This piece joins a walking robot's foot to its ankle, which rolls up to 30° about a fore-aft axis and passes on up to 2.5 N m. With y running back along that axis from the point where the pitch axis crosses it, a free-running disc faces forward at y -25.6 and a driven one backward at y 54.1; each is 22 mm across, with a 7.97 mm spigot 1.2 high and four M2 threads at 45° on a 16 mm circle, and only the driven one gives torque. The free one is screwed to this piece before its axle goes in; it slides on the axle, and has 2 mm of room behind it. The foot's flat top plate, from y -35 to 37, has 2.2 mm holes every 5 mm, one of them at x 7.5, y 1, and should lie as close under the axis as the ankle allows, whose lowest corner comes 20.3 mm below the axis at full roll; four pieces are needed a year.

The foot should sit close under an axis that is held at two points 79.7 mm apart. A U of folded sheet does that: two cheeks on the discs, and a web on the foot plate. At four a year it is laser-cut and folded from 5052-H32.

The web's upper face lies 21.5 mm below the axis, 1.2 mm clear of the ankle's lowest corner. All the torque enters at the rear cheek, and twists the web on its way to the foot screws. With a 24 mm web in 2 mm sheet that is 3 x 2500 / (24 x 2²) = 78 MPa. In 1.5 mm it would be 139, above the roughly 110 MPa at which the alloy yields in shear.

Both 8 mm bores are reamed in line after folding, so that the spigots place the fork, not the screws. With the front disc already in the fork, the ankle enters 1.4 mm forward of its place, clear of the rear cheek, and is then pushed back until the 1.2 mm spigot is home. The cheeks end in a 12 mm radius round the discs. Four screws at x ±7.5, y -14 and 21 fall on the foot plate's grid.

The part in CadQuery (millimetres):

```python
"""Ankle fork."""

import math
import cadquery as cq

T = 1.5
FRAME_T = 2  # the fork's sheet
M2_CLEAR = 2.2
CASE = 31
HALF = CASE / 2
HORN_PCD = 16
HORN_Z = HALF + 4
IDLER_D = 8
HORN_HOLES = [(HORN_PCD / 2 * math.cos(math.radians(a)), HORN_PCD / 2 * math.sin(math.radians(a))) for a in range(45, 360, 90)]
ROLL_FORK_W = 24
ANKLE_LEG = 21.5
IDLER_HORN_T = 5
IDLER_GAP = 2
AXLE_FLANGE_T = 1.6
ROLL_Y = 34.6
ROLL_FRONT, ROLL_BACK = -(HALF + T + AXLE_FLANGE_T + IDLER_GAP + IDLER_HORN_T), ROLL_Y + HORN_Z
FOOT_BACK = 1
ANKLE_HOLES = [(x, y + FOOT_BACK) for x in (-7.5, 7.5) for y in (-15, 20)]


def horn_pattern():
    """Each cheek takes a disc: a reamed bore and four screw holes."""
    return (
        cq.Workplane("XZ")
        .circle(IDLER_D / 2)
        .pushPoints(HORN_HOLES)
        .circle(M2_CLEAR / 2)
        .extrude(2 * ROLL_BACK, both=True)
    )


def tongue(width, length):
    """A cheek that is round about the origin and runs length along z, as deep as the whole fork."""
    r = width / 2
    return (
        cq.Workplane("XZ", origin=(0, ROLL_BACK + FRAME_T, 0))
        .moveTo(-r, 0)
        .threePointArc((0, r), (r, 0))
        .lineTo(r, length)
        .lineTo(-r, length)
        .close()
        .extrude(ROLL_BACK - ROLL_FRONT + 2 * FRAME_T)
    )


ear = ROLL_FORK_W / 2

# the room between the cheeks, with the inner bend radius
inside = (
    cq.Workplane("XY", origin=(0, (ROLL_FRONT + ROLL_BACK) / 2, -ANKLE_LEG))
    .box(ROLL_FORK_W, ROLL_BACK - ROLL_FRONT, ANKLE_LEG + ear, centered=(True, True, False))
    .edges("|X and <Z")
    .fillet(FRAME_T)
)

ankle_holes = (
    cq.Workplane("XY", origin=(0, 0, -ANKLE_LEG))
    .pushPoints(ANKLE_HOLES)
    .circle(M2_CLEAR / 2)
    .extrude(-FRAME_T)
)

fork = (
    tongue(ROLL_FORK_W, -ANKLE_LEG - FRAME_T)
    .edges("|X")
    .fillet(2 * FRAME_T)
    .cut(inside)
    .cut(horn_pattern())
    .cut(ankle_holes)
)

result = fork
```
